The toes of an artificial right foot must bend 20° at every push-off and spring back, which calls for a flexible tongue between the foot's rigid keel and the foam of the toes. With the midpoint of the rear pair of fixing screws as datum, the 3.5 mm countersunk screws stand 10 mm either side, in rows at 0 and 9 mm forward; the keel's nose ends 22 mm forward, and the foot's surface lies 41 mm to the big-toe side and 36 mm to the small-toe side at 57 mm forward, narrowing to 34 and 20 mm at 88 mm. The tongue is buried in moulded foam, which must cover its edges, and it sees millions of bends; 300 are needed yearly.

Natural rubber belting with canvas plies bends easily, while the plies stop it stretching and hold the screws. It is cut flat from 5 mm sheet.

The piece is 80 mm long. Some 29 mm lies on the keel and 51 mm runs free into the toes. If 20° spreads evenly over that length, the bend radius is 51 / 0.35 = 146 mm and the surface stretches 2.5 / 146 = 1.7%, which suits a part that bends every step.

It is 46 mm wide and set 5 mm toward the big toe, where the foot reaches furthest forward. The outer front corner is cut off by 24 × 16 mm to follow the shorter toes and keep foam over the edge. The front corners are rounded to 8 mm, so that they do not cut into the foam. Four 4 mm holes clear the screws, whose heads draw flush into the rubber.

The part in CadQuery (millimetres):

```python
"""Toe belting. The origin is on its rear edge, 7 mm behind the midpoint of the rear pair of screws; x runs forward, y toward the small toes and z toward the sole."""

import cadquery as cq

HOLE_ROWS = (-10, 10)
BELT_THICKNESS, BELT_WIDTH, BELT_SIDE, BELT_FROM, BELT_LENGTH, BELT_CORNER = 5, 46, -5, 3, 80, 8
BELT_MITRE = (24, 16)  # along and across: its outer corner follows the small toes, and 5 of foam or more covers it under every cleft
BELT_SCREWS = (10, 19)
BELT_SCREW_CLEAR = 4
BELT_HOLES = [(x - BELT_FROM, y) for x in BELT_SCREWS for y in HOLE_ROWS]


def belting_blank():
    inner, outer = BELT_SIDE - BELT_WIDTH / 2, BELT_SIDE + BELT_WIDTH / 2
    return (
        cq.Workplane("XY")
        .polyline([
            (0, inner),
            (BELT_LENGTH, inner),
            (BELT_LENGTH, outer - BELT_MITRE[1]),
            (BELT_LENGTH - BELT_MITRE[0], outer),
            (0, outer),
        ])
        .close()
        .extrude(BELT_THICKNESS)
        .edges("|Z")
        .edges("not <X")
        .fillet(BELT_CORNER)
    )


belting = (
    belting_blank()
    .faces(">Z")
    .workplane(origin=(0, 0, 0))
    .pushPoints(BELT_HOLES)
    .hole(BELT_SCREW_CLEAR)
)

result = belting
```
